Base plate of a small indoor robot car; it carries everything else. Datum: plate centre, x to the rear, sizes in mm.
- Four drive brackets below, 14 x 5 on top, each on two M3 screws 8 apart along x, centred at (-37.9, ±36.5) and (43.9, ±36.5).
- A wheel's 4.9 N acts 46.5 outboard of its bracket.
- Wheels rise past the plate; inner faces at y = ±68.
- Cell holder 41 x 76 centred at x = 78.5, M3 at (68.5, ±20); two 1.4 leads pass down at (55.3, -36.5).
- Upright front plate, 3 thick, at x = -95.7: M3 at y = ±7, tabs from y = ±12 to ±16.5.
- Rocker switch, cut-out 13.5 x 8.5, at (31.7, -27.3).
- On top: Arduino Uno R3, driver on a 37 square (M3), SG90 servo.
- Speed discs at (-58, ±32): 17 x 5.5 crossed by 7.5 x 14.5.
- Length up to 230; 3,000 a year; hole patterns may change.

Everything asked for is a hole or an outline, and the patterns may change, so I laser-cut flat acrylic and need no tool. The plate is 200 x 120 mm, which leaves 8 mm to each wheel.

The bracket screws set the thickness. 4.9 N x 46.5 mm = 228 N mm, carried by 14 mm of sheet less two 3.4 mm holes, gives 6 x 228 / (7.2 x 3²) = 21 MPa at 3 mm. Acrylic breaks near 70 MPa; at 2 mm it would see 48 MPa, too close for a brittle sheet.

Screws that hold the robot together get 3.4 mm holes, the Uno and driver 3.2 mm. The front slots are 3.2 mm wide for the 3 mm tabs. They leave a strip of 2.7 mm at the front edge, a weak place. So they end at y = 17.5, 1 mm past the tabs, which keeps the strip 6.5 mm long; slots out to y = 29 would make it 18 mm and hold the tabs no better. The front plate also sets the servo's place. With the servo centred at x = -81, its 32 mm flange would run 2.8 mm into that plate, which would block the front screw hole too. Its opening and both its screw holes are therefore centred at x = -75, which leaves 3.2 mm between flange and front plate.

The part in build123d (millimetres):

```python
"""Deck."""

import functools
from build123d import *

M3_CLEAR = 3.2
M3_CUT = 3.4
SHEET = 3
DECK_L = 200
DECK_W = 120
FRONT_CORNER, REAR_CORNER = (15, 12.5), (10, 10)
WAIST_FROM, WAIST_TO, WAIST_DEPTH, WAIST_RAMP = -25, 31, 2, 5
PATTERN_D, SMALL_D = M3_CLEAR, 2.4
UNO_CORNER, UNO_HOLES = (-49.6, 36.4), [(13.97, 2.54), (15.24, 50.8), (66.04, 7.62), (66.04, 35.56)]  # Arduino Uno R3, lying across the deck
BOARD_HOLES = [*[(UNO_CORNER[0] + across, UNO_CORNER[1] - along) for along, across in UNO_HOLES],
               (-4.7, 19.4), (-14.3, 19.4), (-32.7, 19.4), (-4.7, -25.5), (-19.7, -25.5), (-42.6, -25.2), (-32, -31.2)]
PAIRED_HOLES = [(-95.5, 38), (-83, 56), (-78.5, 32.2), (-58, 21.5), (86.7, 49.6), (89, 57)]
DRIVER_AT, DRIVER_PITCH = (32.8, 6.3), 37  # L298N module
LEAD_HOLE, LEAD_HOLE_D = (55.3, 36.5), 3.4
CROSS_AT, CROSS_STEM, CROSS_BAR, CROSS_SCREW_Y = (-58, 32), (7.5, 14.5), (17, 5.5), 14
SERVO_X, SERVO_OPENING, SERVO_PITCH = -75, (23, 12.5), 28  # SG90 servo; its 32 mm flange clears the front plate
FACE_X, FACE_SLOT_Y = -95.7, (11, 17.5)  # the slots end 1 mm past the front plate's tabs
LINE_SLOT_X, LINE_SLOT_Y, SLOT_W = -83.5, (15, 35.5), 3.5
LONG_SLOT_AT, LONG_SLOT_L = (6.2, -1), 52.5
WINDOWS = [(-1.5, 48.5, 27, 5.5), (0.5, 38, 20, 5.5), (25.6, 30.4, 7, 4.5), (25.6, -18, 7, 4.5)]  # x, y, length, width
WINDOW_R = 1.2
T_SLOT_Y = 7
FRONT_X = -58.5
REAR_X = 64.5
BRACKET_Y, BRACKET_PITCH = 36.5, 8
FIX_X = 20.6
HOLDER_X = 78.5
BAY_PITCH = 20
HOLDER_SCREW = (HOLDER_X - BAY_PITCH / 2, 20)
SWITCH_AT = (31.7, -27.3)
SWITCH_CUTOUT = (13.5, 8.5)


def both(x, y):
    return [(x, y), (x, -y)]


@functools.cache
def make_deck():
    x, y = DECK_L / 2, DECK_W / 2
    side = [(-x, y - FRONT_CORNER[1]), (-x + FRONT_CORNER[0], y), (WAIST_FROM - WAIST_RAMP, y), (WAIST_FROM, y - WAIST_DEPTH),
            (WAIST_TO, y - WAIST_DEPTH), (WAIST_TO + WAIST_RAMP, y), (x - REAR_CORNER[0], y), (x, y - REAR_CORNER[1])]
    with BuildPart() as deck:
        with BuildSketch():
            Polygon(*[(u, -v) for u, v in side], *side[::-1], align=None)
            fillet(vertices(), 1)
            with Locations(*BOARD_HOLES, *[p for hole in PAIRED_HOLES for p in both(*hole)]):
                Circle(PATTERN_D / 2, mode=Mode.SUBTRACT)
            with Locations(DRIVER_AT), GridLocations(DRIVER_PITCH, DRIVER_PITCH, 2, 2):
                Circle(PATTERN_D / 2, mode=Mode.SUBTRACT)
            with Locations(*both(FRONT_X + FIX_X, BRACKET_Y), *both(REAR_X - FIX_X, BRACKET_Y)), GridLocations(BRACKET_PITCH, 0, 2, 1):
                Circle(M3_CUT / 2, mode=Mode.SUBTRACT)
            with Locations(*both(*HOLDER_SCREW), *both(FACE_X, T_SLOT_Y)):
                Circle(M3_CUT / 2, mode=Mode.SUBTRACT)
            with Locations(*both(*LEAD_HOLE)):
                Circle(LEAD_HOLE_D / 2, mode=Mode.SUBTRACT)
            # Openings for encoder discs and their light barriers
            with Locations(*both(*CROSS_AT)):
                Rectangle(*CROSS_STEM, mode=Mode.SUBTRACT)
                Rectangle(*CROSS_BAR, mode=Mode.SUBTRACT)
            with Locations(*both(CROSS_AT[0], CROSS_SCREW_Y)):
                Circle(SMALL_D / 2, mode=Mode.SUBTRACT)
            with Locations((SERVO_X, 0)):
                Rectangle(*SERVO_OPENING, mode=Mode.SUBTRACT)
                with GridLocations(SERVO_PITCH, 0, 2, 1):
                    Circle(SMALL_D / 2, mode=Mode.SUBTRACT)
            for at, (near, far), width in ((FACE_X, FACE_SLOT_Y, M3_CLEAR), (LINE_SLOT_X, LINE_SLOT_Y, SLOT_W)):
                with Locations(*both(at, (near + far) / 2)):
                    RectangleRounded(width, far - near, WINDOW_R, mode=Mode.SUBTRACT)
            with Locations(LONG_SLOT_AT):
                RectangleRounded(SLOT_W, LONG_SLOT_L, WINDOW_R, mode=Mode.SUBTRACT)
            for u, v, length, width in WINDOWS:
                with Locations((u, v)):
                    RectangleRounded(length, width, WINDOW_R, mode=Mode.SUBTRACT)
            with Locations(SWITCH_AT):
                Rectangle(*SWITCH_CUTOUT, mode=Mode.SUBTRACT)
        extrude(amount=SHEET)
    return deck.part


result = make_deck()
```
